- Purpose: holds two frame plates of a small indoor quadcopter apart and ties them together.
- Datum: the lower plate's upper face. The upper plate's underside lies 25 mm above it.
- An M2 × 7 screw enters from each end on the same axis: the lower one through a 3 mm plate, the upper one through a 2 mm plate. Both plates have 2.2 mm holes.
- The plates end in round lobes 5.2 mm across, and the part must not stand out past them.
- Load: 60 N on the upper plate, taken in the worst case by one of these alone.
- The screws come out for repairs, so the threads must bear reuse.
- Quantity: 9,000 a year.

Threads that are used again call for metal, and mass matters, so this is 6061 aluminium turned from 3.5 mm bar and anodised black. The length is 25 mm, the plates' spacing.

The screws reach 4 mm into the lower end and 5 mm into the upper. Both threads are 6 mm deep, with the core drilled 0.8 mm further, so neither screw bottoms.

Each end keeps the full 3.5 mm for 5 mm, and the middle is waisted to 3.1. The weakest section is where the thread runs on under the waist: π/4 × (3.1² − 2²) = 4.4 mm², so 60 N gives 14 MPa. The end edges have 0.15 mm chamfers.

The model, in build123d:

```python
"""Standoff."""

from build123d import *

M2 = 2
M2_PITCH = 0.4
M2_CORE = 1.6
STANDOFF_L = 25
STANDOFF_D, STANDOFF_WAIST, STANDOFF_END, STANDOFF_STEP, STANDOFF_THREAD = 3.5, 3.1, 5, 0.4, 6
LEAD_IN = 0.15

end, waist = STANDOFF_D / 2, STANDOFF_WAIST / 2
half = [(0, 0), (end - LEAD_IN, 0), (end, LEAD_IN), (end, STANDOFF_END), (waist, STANDOFF_END + STANDOFF_STEP)]
with BuildPart() as standoff:
    with BuildSketch(Plane.XZ):
        Polygon(*half, *[(r, STANDOFF_L - z) for r, z in half[::-1]], align=None)
    revolve()
    with Locations(Plane.XY.offset(STANDOFF_L), Plane.YX):
        Hole(M2 / 2, STANDOFF_THREAD)
        Hole(M2_CORE / 2, STANDOFF_THREAD + 2 * M2_PITCH)

result = standoff.part
```
